- Last spur gear in the travel drive of a pipe crawler; it turns the shaft that carries the worms.
- Mating pinion: 14 teeth, module 0.8, 20° pressure angle, profile shift +0.3, 7 mm wide, 23.2 mm away. Reduction about 3.14:1.
- Datum: the pinion's middle plane on the worm shaft's axis.
- Shaft: 10.01 mm, plain, with a 3 mm cross hole 7 mm forward of the datum for a spring pin 14 mm long.
- Room: radius 20 round the teeth. From 5 mm forward of the datum, a lid passes 12 mm above the axis.
- Torque 3.2 N m, 4.75 in a snag; about 160 rpm, both directions, in grease.
- 500 a year.

With a 14-tooth pinion the ratio asks for 44 teeth. The centre distance equals the plain pitch distance, so the pinion's +0.3 shift is answered by −0.3 here. The tips then reach 18.2 mm radius, 1.8 inside the room.

The teeth are 6 mm wide, inside the pinion's 7, so small axial errors don't shorten the contact. A snag puts 4.75/0.0176 = 270 N on a tooth, or about 160 MPa at the root with a form factor of 0.35. C45, hobbed and hardened, carries that.

A hub 16 mm across and 8 long takes the pin beside the teeth. It faces forward and passes under the lid with 4 mm to spare. The 14 mm pin bears on 2 mm of its wall at each end: 4,750/12/6 = 66 MPa. The bore is ground to 10.03 mm after hardening, so the gear slides on and still runs true.

The part in FreeCAD (millimetres):

```python
"""Third gear. The origin is the datum and z runs along the shaft: forward on the crawler is -z here, while FRONT and UP name the program's own -x and +z."""

import FreeCAD as App
import Part
from FreeCAD import Vector
from math import acos, cos, degrees, pi, radians, sin, tan

UP = Vector(0, 0, 1)
FRONT = Vector(-1, 0, 0)
PRESSURE_ANGLE = 20


def polar(radius, angle, z=0):
    return Vector(radius * cos(radians(angle)), radius * sin(radians(angle)), z)


def round_piece(rows):
    """A round piece about z, from rows of (diameter, z)."""
    rows = [(0, rows[0][1]), *rows, (0, rows[-1][1])]
    points = [Vector(d / 2, 0, z) for d, z in rows]
    section = Part.Face(Part.makePolygon(points + points[:1]))
    return section.revolve(Vector(0, 0, 0), UP, 360)


def chamfered(d, start, end, size):
    """Rows of a plain diameter with both ends chamfered; a negative size suits a bore."""
    return [(d - 2 * size, start), (d, start + abs(size)), (d, end - abs(size)), (d - 2 * size, end)]


def tooth_outline(module, teeth, shift, backlash=0.06, z=0):
    """All involute teeth of a gear, with one tooth centred on +x."""
    alpha = radians(PRESSURE_ANGLE)
    pitch = module * teeth / 2
    tip = pitch + module * (1 + shift)
    root = tip - 2.25 * module
    base = pitch * cos(alpha)
    at_pitch = (pi / 2 + 2 * shift * tan(alpha)) / teeth - backlash / pitch / 2

    def half(r):
        roll = acos(min(base / r, 1))
        return degrees(at_pitch + tan(alpha) - alpha - tan(roll) + roll)

    low, edges, step = max(root, base), [], 360 / teeth
    middle = (low + tip) / 2

    def arc(*places):
        edges.append(Part.Arc(*(polar(r, a, z) for r, a in places)).toShape())

    def line(*places):
        edges.append(Part.makeLine(*(polar(r, a, z) for r, a in places)))

    for k in range(teeth):
        at = k * step
        if low > root:
            line((root, at - half(low)), (low, at - half(low)))
        arc((low, at - half(low)), (middle, at - half(middle)), (tip, at - half(tip)))
        arc((tip, at - half(tip)), (tip, at), (tip, at + half(tip)))
        arc((tip, at + half(tip)), (middle, at + half(middle)), (low, at + half(low)))
        if low > root:
            line((low, at + half(low)), (root, at + half(low)))
        arc((root, at + half(low)), (root, at + step / 2), (root, at + step - half(low)))
    return Part.Face(Part.Wire(edges))


MODULE = 0.8
TEETH = 44
WIDTH = 6
SHIFT = -0.3
PIN_D = 3
BEARING_7000 = (10, 15.1, 26, 8)
WORM_SHAFT_D = BEARING_7000[0] + 0.01  # m5
THIRD_HUB_D = 16
THIRD_HUB_L = 8

face, end = -WIDTH / 2, -WIDTH / 2 - THIRD_HUB_L

toothed = tooth_outline(MODULE, TEETH, SHIFT, z=face).extrude(UP * WIDTH)
hub = round_piece([(THIRD_HUB_D - 0.6, end), (THIRD_HUB_D, end + 0.3), (THIRD_HUB_D, face)])
bore = round_piece(chamfered(WORM_SHAFT_D + 0.02, end, -face, -0.3))

# The cross hole for the pin runs through both walls of the hub
pin_hole = Part.makeCylinder(PIN_D / 2, THIRD_HUB_D + 1.5, Vector(THIRD_HUB_D / 2 + 0.5, 0, (face + end) / 2), FRONT)

result = toothed.fuse(hub).removeSplitter().cut(bore).cut(pin_hole)
Part.show(result)
```
